This is the rear half of a toy robot's head, and it has to hold the head on the neck. Children will carry the whole toy by its head, so count on 10 N.

Heights are above the floor, depths from the seam with the face shell. The neck is a flat post that fills the first 6 mm behind the seam; it is 14 mm wide at the seam and tapers to 13.9 mm at its rear face. It enters the head at height 296 and has an 8.3 mm hole through it at height 317. In line with that hole, a lamp board's rear face lies 13 mm ahead of the seam, and beyond the board the face offers a post for a 2.6 x 8 mm tapping screw. The face is 42 mm wide at the ears and ends at height 330. Ear discs of 27 mm, with 7.9 mm spigots, sit on the seam at height 312.5.

Styling wants a crest that runs backward from the crown. Yearly number: 100,000.

One hollow boss does most of the work. It starts in the back wall, passes through the neck post's hole and ends on the lamp board, 13 mm ahead of the seam. The screw goes down inside it. Once that is tight, the head can't leave the neck. Where it crosses the post, the boss is about 8.2 mm outside and 5.7 inside, so 10 N of shear gives only 0.4 MPa. Bending gives more. If the back wall alone held the boss and the post pressed on it at the seam, 13.4 mm away, 134 N mm on a section modulus of 44 mm³ would make 3 MPa at the root. ABS bears about 40.

The shell is white ABS with 1.5 mm walls, moulded open toward the seam. Its floor has a notch for the neck, 6.1 mm deep, which also stops the head from turning. It narrows from 14.2 mm at the seam to 13.95 at its bottom, where the tapered post keeps 0.07 mm of play. Flat seats and half holes of 8.1 mm take the ear discs.

The crest reaches 36 mm behind the seam and thins to 1.3 mm at its tip. It's solid and more than 5 mm thick where it leaves the shell, so a sink mark may show there.

The part in build123d (millimetres):

```python
"""Helmet. z is the height above the floor, and +y points backward; the seam with the face lies at y = 1, so a depth behind it is y - 1."""

import math
from functools import cache
from build123d import *

WALL = 1.5
DRAFT = 1.0  # degrees
CORNER_R = WALL / 2
ROOT_R = 0.5
SHARP = 40  # faces that turn by more degrees than this meet in a corner
CURVE = -1  # in an outline, in place of a radius: the corner only steers a curve
SEAM_Y = 4  # the middle of the neck post; the head's own seam is at HEAD_Y
HEAD_Y, EAR_Z = 1, 312.5
FACE = [(289, 0, [(18, 0), (15, 21), (7, 31), (0, 33)]), (296.5, 0, [(21, 0), (20, 22), (9, 33), (0, 36)]), (302, 0, [(21, 0), (19.5, 21), (9, 30), (0, 32.5)]),
        (314, 0, [(21, 0), (17.5, 22), (11, 26.5), (0, 28.5)]), (327, 0.03, [(17.5, 0), (14.5, 16), (10, 18.5), (0, 19.5)]),
        (330, 0.06, [(14, 0), (12, 11), (8, 13.5), (0, 14.5)])]
HELMET = [(296, -0.03, [(17, 0), (14, 6), (8, 10)]), (303, 0, [(21, 0), (18, 8), (10, 14.5)]), (314, 0, [(21, 0), (18, 8), (10, 15)]),
          (327, 0.02, [(17.5, 0), (15.5, 8), (10, 14.5)]), (330, 0.02, [(14, 0), (13, 8), (9, 14)])]
CREST = [(8, 14, 322, 329.5), (20, 13.5, 325, 329.3), (31, 9.5, 327, 329.1), (36, 4, 327.7, 329)]  # depth, half width, underside, top
EAR_D, EAR_X = 27, 21.3
PILOT_D, CLEAR_D, POST_D, SPIGOT_D = 2.1, 2.8, 5.4, 4.2
WELL_D, WELL_BORE, WELL_FLOOR = 7.8, 5.4, 2.5
BOSS_DRAFT = 0.7
LEAST_DRAFT = 0.55
GLUE_PLAY = 0.1
RUN = 0.2
HEAD_SCREW = (0, 317, 13)
NECK = (14, 6)
HEAD_FLOOR = HELMET[0][0]
GEAR_PLAY = 0.05
WHEEL_D = 24
AXLE_Y = 14
FOOT_STAGES = [(0.5, 10, 25), (0.5, 10, 26), (0.5, 10, 28), (0.5, 10, 28)]  # gears in the toy's feet; the helmet doesn't use them
FOOT_TRAIN = [112, 165, 195, 198]  # directions between those gears' shafts, not used here either


def slope(degrees):
    return math.tan(math.radians(degrees))


def polar(radius, degrees, centre=(0, 0)):
    return (centre[0] + radius * math.cos(math.radians(degrees)), centre[1] + radius * math.sin(math.radians(degrees)))


def flipped(outline):
    return [(-p[0], *p[1:]) for p in reversed(outline)]


def symmetric(outline):
    """The whole outline from its right half."""
    return outline + [p for p in flipped(outline) if p[0]]


def oblong(u0, u1, v0, v1, radius=0):
    return [(u0, v0, radius), (u1, v0, radius), (u1, v1, radius), (u0, v1, radius)]


def inset(outline, by):
    """The outline moved inward all round; corner radii follow."""
    corners = [Vector(*p[:2]) for p in outline]
    sense = math.copysign(1, sum(a.cross(b).Z for a, b in zip(corners, corners[1:] + corners[:1])))
    moved = []
    for i, here in enumerate(corners):
        come, go = (here - corners[i - 1]).normalized(), (corners[(i + 1) % len(corners)] - here).normalized()
        there = here + Vector(-come.Y - go.Y, come.X + go.X) * (sense * by / (1 + come.dot(go)))
        radius = outline[i][2] if len(outline[i]) > 2 else 0
        moved.append((there.X, there.Y, max(radius - by * math.copysign(1, sense * come.cross(go).Z), 0.15) if radius > 0 else radius))
    return moved


def contour(outline, place):
    """A closed wire through corners (u, v) or (u, v, radius); place(u, v) puts them in space."""
    corners, radii = [place(*p[:2]) for p in outline], [p[2] if len(p) > 2 else 0 for p in outline]
    turns = []
    for i, (here, radius) in enumerate(zip(corners, radii)):
        j = (i + 1) % len(corners)
        if radius == CURVE:
            a, b = ((here + corners[k]) / 2 if radii[k] == CURVE else corners[k] for k in (i - 1, j))
            turns.append((a, Edge.make_bezier(a, here, b), b))
        elif radius:
            back, on = (corners[i - 1] - here).normalized(), (corners[j] - here).normalized()
            half = math.radians(back.get_angle(on)) / 2
            a, b = here + back * (radius / math.tan(half)), here + on * (radius / math.tan(half))
            turns.append((a, Edge.make_three_point_arc(a, here + (back + on).normalized() * (radius / math.sin(half) - radius), b), b))
        else:
            turns.append((here, None, here))
    edges = []
    for (_, bend, end), (start, _, _) in zip(turns, turns[1:] + turns[:1]):
        edges += [bend] * bool(bend) + ([Edge.make_line(end, start)] if (end - start).length > 1e-6 else [])
    return Wire(edges)


def smoothed(rows, count):
    """Rows at even steps, on curves that pass through the given ones and never overshoot them."""
    steps = [math.hypot(b[0] - a[0], max(abs(q - p) for p, q in zip(a[1:4], b[1:4]))) for a, b in zip(rows, rows[1:])]
    rates = [[(q - p) / h for p, q in zip(a, b)] for a, b, h in zip(rows, rows[1:], steps)]
    slopes = [rates[0], *([2 * p * q / (p + q) if p * q > 0 else 0 for p, q in zip(a, b)] for a, b in zip(rates, rates[1:])), rates[-1]]
    out = []
    for i in range(count):
        s, k = i * sum(steps) / (count - 1), 0
        while k < len(steps) - 1 and s > steps[k]:
            s, k = s - steps[k], k + 1
        t, h = s / steps[k], steps[k]
        out.append([(1 + 2 * t) * (1 - t) ** 2 * a + t * (1 - t) ** 2 * h * p + t * t * (3 - 2 * t) * b + t * t * (t - 1) * h * q
                    for a, b, p, q in zip(rows[k], rows[k + 1], slopes[k], slopes[k + 1])])
    return out


def turned(profile, origin=(0, 0, 0), axis=(0, 0, 1), seam=None):
    """A solid of revolution from corners (radius, height) or (radius, height, corner radius)."""
    plane = Plane(origin, x_dir=seam, z_dir=axis)
    return Solid.revolve(Face(contour(profile, lambda r, h: plane.from_local_coords((r, 0, h)))), 360, Axis(origin, axis))


def gathered(result):
    solids = result.solids()
    return solids[0] if len(solids) == 1 else Compound(list(solids))


def fused(first, *others):
    return gathered(first.fuse(*others)) if others else first


def less(whole, *tools):
    return gathered(whole.cut(*tools))


def corners(solid, sense, where=lambda point: True, longer=0):
    """The sharp edges of a solid, its outside corners (sense 1) or its inside ones (-1), that lie from end to end where the test says."""
    borders = {}
    for face in solid.faces():
        for edge in face.edges():
            borders.setdefault(edge, []).append((face, edge))
    sharp = ShapeList()
    for (face, edge), (other, _) in (pair for pair in borders.values() if len(pair) == 2):
        if edge.length > longer and all(where(edge @ along) for along in (0, 0.5, 1)):
            first, second = face.normal_at(edge @ 0.5), other.normal_at(edge @ 0.5)
            if first.get_angle(second) > SHARP and sense * first.cross(second).dot(edge % 0.5) > 0:
                sharp.append(edge)
    return sharp


def join(*solids):
    add(list(solids))


def cut(*solids):
    add(list(solids), mode=Mode.SUBTRACT)


class Half:
    """One side of a mould's parting plane. w runs out of the plane along the pull; u and v are the two other axes in the order x, y, z."""

    def __init__(self, axis, sign, parting=0):
        self.axis, self.sign, self.parting = "XYZ".index(axis), sign, parting
        self.pull = self.at(0, 0, 1) - self.at(0, 0, 0)

    def at(self, u, v, w=0):
        point = [u, v]
        point.insert(self.axis, self.parting + self.sign * w)
        return Vector(*point)

    def pad(self, outline, w0, w1, draft=DRAFT, true_at=None):
        """A prism that narrows along the pull (widens, if draft is negative); the outline holds at w0, or at true_at."""
        level = w0 if true_at is None else true_at
        return Solid.make_loft([contour(inset(outline, (w - level) * slope(draft)), lambda u, v: self.at(u, v, w)) for w in (w0, w1)], ruled=True)

    def peg(self, spot, diameter, w0, w1, draft=0):
        """A round pin or hole, of this diameter at w0."""
        plane, far = Plane(self.at(*spot, w0), z_dir=self.pull * math.copysign(1, w1 - w0)), diameter / 2 - (w1 - w0) * slope(draft)
        return Solid.make_cone(diameter / 2, far, abs(w1 - w0), plane) if draft else Solid.make_cylinder(diameter / 2, abs(w1 - w0), plane)

    def tube(self, spot, outer, bore, w0, w1=70):
        """A hollow boss whose wall thickens from its tip at w0 toward its root."""
        grown = abs(w1 - w0) * slope(DRAFT)
        return turned([(bore / 2, w0), (outer / 2, w0), (outer / 2 + grown, w1), (bore / 2 - grown, w1)], self.at(*spot), self.pull)

    def depth(self, solid, spot):
        """How far the solid reaches along the pull at that spot."""
        start = self.at(*spot)
        return max((point - start).dot(self.pull) for point, _ in solid.find_intersection_points(Axis(start, self.pull)))

    def seat(self, spot, w):
        """The place of a screw or pin that stands on this spot and looks along the pull."""
        return Location(Plane(self.at(*spot, w), x_dir=self.at(1, 0) - self.at(0, 0), z_dir=self.pull))

    def rib(self, outline, w0=-3, w1=70):
        """A rib that stands from the wall to w0; it is taken out of the room inside a shell."""
        return self.pad(outline, w0, w1, -BOSS_DRAFT, max(w0, 0))

    def above(self, solid, level=0):
        return less(solid, self.pad(oblong(-400, 400, -400, 400), level - 100, level, 0))

    def eased(self, room, radius=CORNER_R, beyond=0):
        """The room or cutter with those of its corners rounded that lie this far along the pull or farther."""
        edges = [edge for edge in corners(room, 1) if (edge @ 0.5 - self.at(0, 0)).dot(self.pull) > beyond + 0.01] if radius else []
        return room.fillet(radius, edges) if edges else room

    def post(self, spot, diameter, w0, w1, draft, radius=ROOT_R):
        """A peg that stands on a flat wall at w0, with the round at its root; the round ends a hair inside the wall."""
        near, far, foot = diameter / 2, diameter / 2 - (w1 - w0) * slope(draft), w0 - 0.02
        return turned([(0, foot - 0.3), (near + radius, foot - 0.3), (near + radius, foot), (near, foot, radius), (far, w1), (0, w1)], self.at(*spot), self.pull,
                      self.at(1, 0) - self.at(0, 0))

    def hull(self, rows, wall=0, ends=(True, True), across=False, level=None):
        """A smooth half body through rows (v, u0, u1, depth, fullness, fall, crest); with wall, the room inside it or, if negative, a larger body.
        ends: which are closed. across: the rows follow u in place of v."""
        rows = [[*r[:4], *(r[4] if isinstance(r[4], tuple) else (r[4], r[4])), r[5], r[6] if len(r) > 6 else (r[1] + r[2]) / 2] for r in rows]
        rows = smoothed(rows, 2 * len(rows) + 1)
        near = [(rows[max(k - 1, 0)], rows[min(k + 1, len(rows) - 1)]) for k in range(len(rows))]
        moved = []
        for row, (a, b) in zip(rows, near):
            steep = [min(math.hypot(1, (b[i] - a[i]) / (b[0] - a[0])), 3.2) for i in (1, 2, 3)]
            moved.append([row[0], row[1] + wall * steep[0], row[2] - wall * steep[1], row[3] - wall * steep[2], *row[4:], max(steep[:2])])
        if wall > 0:
            for way, closed in zip((1, -1), ends):
                moved = moved[::way]
                limit = moved[0][0] + way * (wall if closed else -0.8)
                inside = [r for r in moved[1:] if (r[0] - limit) * way > 0.3 * abs(moved[1][0] - moved[0][0])]
                a, b = moved[-len(inside) - 1], inside[0]
                moved = ([[p + (q - p) * (limit - a[0]) / (b[0] - a[0]) for p, q in zip(a, b)]] + inside)[::way]
        under, sections = 2 if wall > 0 else 1, []
        for v, u0, u1, depth, full0, full1, fall, crest, steep in moved:
            place = (lambda u, w: self.at(v - fall * w, u, w)) if across else (lambda u, w: self.at(u, v - fall * w, w))
            quarters = []
            for rim, full in ((u0, full0), (u1, full1)):
                rise = full * (depth + under)
                lean = math.copysign(rise * slope(1.3 * DRAFT) * steep, crest - rim)
                quarters.append([place(rim, -under), place(rim + lean, rise - under), place(crest + (rim - crest) * full, depth), place(crest, depth)])
            sections.append(Wire([Edge.make_bezier(*quarters[0]), Edge.make_bezier(*quarters[1][::-1]), Edge.make_line(quarters[1][0], quarters[0][0])]))
        return self.above(Solid.make_loft(sections), -(wall > 0) if level is None else level)

    def facets(self, levels, wall=0, ends=(True, True)):
        """A faceted half body, the same on both sides, through levels (v, fall, corners (u, w) from the parting to the middle); wall as for hull."""
        sections = []
        for k, (v, fall, corners) in enumerate(levels):
            a, b = levels[max(k - 1, 0)], levels[min(k + 1, len(levels) - 1)]
            steep = min(math.hypot(1, (b[2][-1][1] - a[2][-1][1]) / (b[0] - a[0])), 1.4)
            (u0, _), (u1, w1) = corners[:2]
            outline = inset(symmetric([(u0 + (u0 - u1) * 6 / w1, -6), *corners[1:]]), wall * steep)
            if wall > 0 and k in (0, len(levels) - 1):
                v += (wall if ends[k > 0] else -0.8) * (-1 if k else 1)
            sections.append(contour(outline, lambda u, w: self.at(u, v - fall * w, w)))
        return self.above(Solid.make_loft(sections, ruled=True), -(wall > 0))

    def button(self, centre, facing, radius, flare=0.3, height=9):
        """A round boss on a slanted wall, whose side follows the pull, and the dish in its face."""
        boss = Solid.make_loft([Wire.make_circle(r, Plane(Vector(centre) - self.pull * w, z_dir=facing))
                                for r, w in ((radius + flare * height, height), (radius, 0))], ruled=True)
        return boss, turned([(0, -0.7), (0.78 * radius - 1.3, -0.7), (0.78 * radius + 0.55, 0.3), (0, 0.3)], centre, facing)


HEAD = {"front": Half("Y", -1, HEAD_Y), "back": Half("Y", 1, HEAD_Y)}


def rod(start, end, diameter):
    start, end = Vector(start), Vector(end)
    return Solid.make_cylinder(diameter / 2, (end - start).length, Plane(start, z_dir=end - start))


def centred(spot, width, height, radius=0):
    return oblong(spot[0] - width / 2, spot[0] + width / 2, spot[1] - height / 2, spot[1] + height / 2, radius)


def pilot(half, spot, start, depth):
    """The cored hole that a tapping screw cuts its thread in."""
    return half.peg(spot, PILOT_D, start, start + min(depth, 21), LEAST_DRAFT)


def hollow(half, room, screws=(), heads=False, inner=(), spigots=True):
    """Hollows the shell in hand, and leaves its ribs and bosses (inner) standing. At each screw it gets a post or, on the side of the heads, a well."""
    places = [((u, v), -joint if heads else joint) for u, v, joint in screws]
    across = WELL_D if heads else POST_D
    bosses = [*inner, *(half.peg(spot, across, start or -3, 70, -BOSS_DRAFT) for spot, start in places)]
    cut(less(room, *bosses) if bosses else room)
    stubs = [half.peg(spot, across, start, 0, -BOSS_DRAFT) for spot, start in places if start < 0]
    if heads:
        holes = [turned([(0, start - 1), *[((SPIGOT_D + 0.25) / 2, start - 1), ((SPIGOT_D + 0.25) / 2, start + 1), (CLEAR_D / 2, start + 1)] * spigots,
                         *[(CLEAR_D / 2, start - 1)] * (not spigots),
                         (CLEAR_D / 2, start + WELL_FLOOR), (WELL_BORE / 2, start + WELL_FLOOR), (WELL_BORE / 2 + 60 * slope(BOSS_DRAFT), start + WELL_FLOOR + 60),
                         (0, start + WELL_FLOOR + 60)], half.at(*spot), half.pull) for spot, start in places]
    else:
        stubs += [half.peg(spot, SPIGOT_D, start - 0.9, start) for spot, start in places if spigots]
        holes = [pilot(half, spot, start - 1, half.depth(room, spot) - start + 0.7) for spot, start in places]
    if stubs:
        join(*stubs)
    if holes:
        cut(*holes)


def centres(stage):
    module, pinion, wheel = stage
    return module * (pinion + wheel) / 2 + GEAR_PLAY


def meshed(stage, wheel_angle, way):
    """The angle at which a pinion, which lies that way from its wheel, meshes with it."""
    _, pinion, wheel = stage
    return way + 180 - (180 - wheel * (way - wheel_angle)) / pinion


AXLE = (AXLE_Y, WHEEL_D / 2)
FOOT_SHAFTS, FOOT_ANGLES = [AXLE], [0]
for stage, way in zip(FOOT_STAGES, FOOT_TRAIN):
    FOOT_SHAFTS.append(polar(centres(stage), way, FOOT_SHAFTS[-1]))
    FOOT_ANGLES.append(meshed(stage, FOOT_ANGLES[-1], way))


def ear_seat(hand, wall=0):
    return turned([(0, 12), (EAR_D / 2 + 0.5 - wall, 12), (EAR_D / 2 - wall, EAR_X - wall), (0, EAR_X + 0.3 - wall)], (0, HEAD_Y, EAR_Z), (hand, 0, 0), (0, 0, 1))


@cache
def head_skin(side, wall=0):
    half = HEAD[side]
    parts = [half.facets(FACE, wall, (False, True)) if side == "front" else half.facets(HELMET, wall)]
    parts += [half.above(ear_seat(hand, wall), -(wall > 0)) for hand in (1, -1) if side == "back" or not wall]
    if side == "back" and not wall:
        parts.append(Solid.make_loft([contour([(-a, high - 1.1), (-0.6 * a, low), (0.6 * a, low), (a, high - 1.1), (0.8 * a, high), (-0.8 * a, high)], lambda u,
                                              v: half.at(u, v, w)) for w, a, low, high in CREST], ruled=True))
    return fused(*parts)


def ear_holes():
    return [rod((hand * 15, HEAD_Y, EAR_Z), (hand * 25, HEAD_Y, EAR_Z), 8 + GLUE_PLAY) for hand in (1, -1)]


def facing(sign, x, spot, angle=0):
    """The place of a piece whose axis runs across the robot, toward +x or -x; its own x lies at this angle from +y."""
    return Pos(x, *spot) * Rot(angle, 0, 0) * Location(Plane((0, 0, 0), x_dir=(0, 1, 0), z_dir=(sign, 0, 0)))


half = HEAD["back"]
with BuildPart() as part:
    join(head_skin("back"))
    hollow(half, head_skin("back", WALL), [HEAD_SCREW], heads=True, spigots=False)
    cut(half.pad(centred((0, HEAD_FLOOR), NECK[0] + RUN, 9), -1, SEAM_Y - HEAD_Y + NECK[1] / 2 + 0.1), *ear_holes())

result = part.part
```
